Driving tyre for a radio-controlled lawn mower that climbs 25° grass banks, often wet. 12,000 a year, two per machine.

Measured from the wheel's middle plane:
- It sits on a plastic rim that runs from 37 mm outboard to 42 mm inboard. The rim's diameter is 163 mm at the outboard end and grows evenly to 164.7 mm inboard.
- The rim's outboard face is flat, and free for the tyre down to 150 mm diameter.
- The axle should stand about 105 mm above the ground.
- Room: 115 mm radius, and 49 mm inboard to the body.
- Each tyre carries about 33 N on a climb and passes up to 5 N m.
- It must grip turf in both directions and stand sun and rain.

At 5 N m the tyre pushes with about 47 N while carrying only 33 N, so friction alone will not do. It needs teeth that sink into turf. I use 90 blunt pyramids, 11 mm high with 6 mm square tips, in five rows of 18. Neighbouring rows are staggered by half a pitch. The pyramids are symmetric, so grip is the same both ways.

The tread is 88 mm wide and crowned. On hard ground the middle row carries the wheel at 105.5 mm radius; in soft turf the outer rows bite too.

EPDM suits the weather. The tyre is pressed from a weighed charge, and six mould segments draw out radially to free the spikes. The two outermost rows lean out 22.8° but taper only 18° a side, so their tips overhang by about 1 mm; the rubber flexes that much as the segments draw. The bore follows the rim's taper for bonding, and a bead 7 mm thick laps 3.5 mm over the rim's outboard face to set the tyre's position.

The model, in CadQuery:

```python
"""Tyre."""

import math
import cadquery as cq

FINE_DRAFT = 0.6
TYRE_W, TREAD_R, RIM_R, BEAD_R = 88, 94.5, 81.5, 78
SPIKES = 18
SPIKE_H = 11
SPIKE_ROWS = ((0, 0, 17), (12.5, 0.5, 17), (-12.5, 0.5, 17), (22.8, 0, 13), (-22.8, 0, 13))  # lean, stagger, width of the foot
SPIKE_FOOT, SPIKE_TIP = 17, 6
RIM_FACE = 37


def tan(degrees):
    return math.tan(math.radians(degrees))


def rim_radius(z):
    return RIM_R + (RIM_FACE - z) * tan(FINE_DRAFT)


edge = math.sqrt(TREAD_R ** 2 - (TYRE_W / 2) ** 2)
tyre = (
    cq.Workplane("XZ")
    .moveTo(edge, TYRE_W / 2)
    .threePointArc((TREAD_R, 0), (edge, -TYRE_W / 2))
    .lineTo(rim_radius(-TYRE_W / 2) + 0.03, -TYRE_W / 2)
    .lineTo(RIM_R + 0.03, RIM_FACE)
    .lineTo(BEAD_R, RIM_FACE)
    .lineTo(BEAD_R + 0.5, TYRE_W / 2)
    .close()
    .revolve(360, (0, 0, 0), (0, 1, 0))
)
for tilt, stagger, width in SPIKE_ROWS:
    spike = (
        cq.Workplane("XY")
        .wedge(
            SPIKE_FOOT + 1, SPIKE_H + 1.2, width + 1,
            (SPIKE_FOOT + 1 - SPIKE_TIP) / 2, (width + 1 - SPIKE_TIP) / 2,
            (SPIKE_FOOT + 1 + SPIKE_TIP) / 2, (width + 1 + SPIKE_TIP) / 2,
            centered=(True, False, True),
        )
        .rotate((0, 0, 0), (0, 0, 1), -90)
        .translate((TREAD_R - 1.2, 0, 0))
        .rotate((0, 0, 0), (0, 1, 0), -tilt)
        .val()
    )
    row = (
        cq.Workplane("XY")
        .polarArray(0, stagger * 360 / SPIKES, 360, SPIKES)
        .eachpoint(lambda loc: spike.moved(loc))
    )
    tyre = tyre.union(row)

result = tyre
```
